Robot toy, elbow joint: please design the link between upper and lower arm. It should bend from straight to 90 degrees, hold any pose by friction, and stop hard at both ends.

The origin is the elbow pivot; x runs along the pivot, y backward, z up the arm. The forearm's cheeks are at x ±4.8, joined by a 5.2 post on the pivot. Between them is a space 14.6 across. The forearm's edges in front and behind are each a U with corners of radius 4.2, whose floor lies 1.9 below the pivot when the arm is straight. An 8 x 1.5 O-ring against the +x cheek gives the friction and needs a fifth of squeeze at least.

Above, two sleeve halves close round the link. Their end wall spans z 9.2 to 10.6, with an 8.6 square opening centred on y 2.2; ribs inside stand at z 13.75. The link must not turn or pull out there. Loads are 90 N along the arm and 15 N at a fingertip 76 from the pivot. Yearly need: 120,000.

Forcing the straight arm backward is the worst case: 15 N x 85 mm = 1.3 N m where the link enters the sleeve. A neck of 8 mm with a 4.8 bore has a modulus of about 43 mm³, so it sees some 30 MPa. Acetal takes that, and it slides well in the joint.

The neck stands 2.2 behind the pivot, so its front is only 1.8 ahead of it. Bent to 90 degrees, it lies down on the forearm's front edge and stops there. A heel behind, at the same 1.8 below the pivot, stops the straight arm.

The barrel is 14 across and 9.4 wide, with a 5.6 eye. The O-ring's groove is 1.0 deep, which leaves 1.2 at most with the play: a fifth of squeeze. The other face is cored out against sink marks.

At the top an 8.4 square stops the link turning, and a T-head 2.8 thick holds the pull. One slide cores the neck.

CAD program (CadQuery, mm):

```python
"""Elbow link."""

import math
import cadquery as cq

SWIVEL_DOWN = 24
ELBOW_DOWN = 50
WALL, THIN, RIB = 1.6, 1.4, 1.2      # loaded shells, light shells, ribs
DRAFT = 1
PLAY = 0.1                           # a side, between mouldings that locate each other
FAR = 40                             # the neck's bore and the trimming solids run this far, past the part
SLEEVE = [(-16.8, -8.3, 8.3, 8.3, 2.5), (-14.2, -10.2, 10.2, 10.2, 2.5), (-11, -10.3, 10.3, 10.3, 2.5), (-0.1, -10.1, 10.1, 10.3, 2.5)]
ELBOW_R, ELBOW_WIDTH, ELBOW_EDGE = 7, 9.4, 0.8      # the elbow link's barrel, and the radius of its edges
ELBOW_NECK_D, ELBOW_NECK_Y = 8, 2.2  # its round neck stands back from the pivot, so that the arm bends square
ELBOW_SILL = ELBOW_NECK_Y - ELBOW_NECK_D / 2         # neck and heel meet the forearm at this height
ELBOW_HEEL = 8.5
JOURNAL = 8
O_RING_CORD, O_RING_GAP = 1.5, 1.2   # squeezed by a fifth at least
EYE_D = 5.6
HUB_R = 4.1


def taper(inset, length):
    """The angle that draws a profile in by inset over a length."""
    return math.degrees(math.atan(inset / length))


def turned(profile):
    """A profile of (x, radius) revolved about the pivot."""
    return cq.Workplane("XY").polyline(profile).close().revolve(360, (0, 0, 0), (1, 0, 0))


def friction_groove(face):
    """The O-ring's groove in the barrel's face. The ring is still squeezed a fifth when it has pushed the barrel against the far cheek."""
    r0, r1, floor = JOURNAL / 2 - 0.15, JOURNAL / 2 + O_RING_CORD + 0.3, face - (O_RING_GAP - 2 * PLAY)
    return turned([(floor, r0), (floor, r1), (face * 1.1, r1), (face * 1.1, r0)])


SLEEVE_END = SLEEVE[0][0]
T_HEAD, T_HALF, T_ENDS = (SLEEVE_END + THIN + 0.25, SLEEVE_END + THIN + 3.05), 5.7, (-4.5, 6.5)      # the elbow link's, in the sleeve
ELBOW_SQUARE = ELBOW_NECK_D + 0.4    # under the T-head: it keys the link to the sleeve


def elbow_bore():
    start = ELBOW_R + 0.3
    return (
        cq.Workplane("XY", origin=(0, ELBOW_NECK_Y, start))
        .circle(ELBOW_NECK_D / 2 - WALL)
        .extrude(FAR - start, taper=-DRAFT)
    )


def make_elbow_link():
    """A round neck on a barrel. Its heel stops the straight arm, its neck the bent one."""
    half, key = ELBOW_WIDTH / 2, ELBOW_SQUARE / 2
    foot, z0, z1 = (z + ELBOW_DOWN - SWIVEL_DOWN for z in (SLEEVE_END + 0.2, *T_HEAD))

    barrel = turned([(-half, 0), (-half, ELBOW_R - 0.06), (0, ELBOW_R), (half, ELBOW_R - 0.06), (half, 0)])
    barrel = barrel.faces("<X or >X").edges().fillet(ELBOW_EDGE)

    heel_profile = (
        cq.Sketch()
        .polygon([
            (3.5, ELBOW_SILL - 1),
            (ELBOW_HEEL, ELBOW_SILL - 1),
            (ELBOW_HEEL, 1),
            (3.5, 4.5),
            (3.5, ELBOW_SILL - 1),
        ])
        .vertices(">X and (not <Y)")
        .fillet(2)
    )
    heel = (
        cq.Workplane("YZ")
        .placeSketch(heel_profile)
        .extrude(half, both=True, taper=taper(0.06, half))
        .intersect(
            cq.Workplane("XZ")
            .center(0, ELBOW_NECK_Y)
            .circle(ELBOW_NECK_D / 2)
            .extrude(-FAR)
        )
    )

    neck = cq.Workplane("XY").center(0, ELBOW_NECK_Y).circle(ELBOW_NECK_D / 2).extrude(z0)
    square = (
        cq.Workplane("YZ")
        .center(ELBOW_NECK_Y, (foot + z0 + 1) / 2)
        .rect(ELBOW_SQUARE, z0 + 1 - foot)
        .extrude(key, both=True, taper=taper(0.05, key))
    )

    t_middle, t_length = sum(T_ENDS) / 2, T_ENDS[1] - T_ENDS[0]
    t_head = (
        cq.Workplane("YZ")
        .center(t_middle, (z0 + z1) / 2)
        .rect(t_length, z1 - z0)
        .extrude(T_HALF, both=True, taper=taper(0.06, T_HALF))
        .intersect(
            cq.Workplane("XY")
            .center(0, t_middle)
            .rect(2 * T_HALF, t_length + 0.2)
            .extrude(FAR)
            .edges("|Z")
            .fillet(2.5)
        )
    )

    eye = cq.Workplane("YZ").circle(EYE_D / 2).extrude(half + 1, both=True)
    core = turned([
        (-half - 0.1, HUB_R - 0.1),
        (-half - 0.1, ELBOW_R - RIB),
        (0.5, ELBOW_R - RIB - 0.1),
        (0.5, HUB_R),
    ])

    return (
        barrel.union(heel)
        .union(neck)
        .union(square)
        .union(t_head)
        .cut(friction_groove(half))
        .cut(eye)
        .cut(core)      # cored out
        .cut(elbow_bore())
    )


result = make_elbow_link()
```
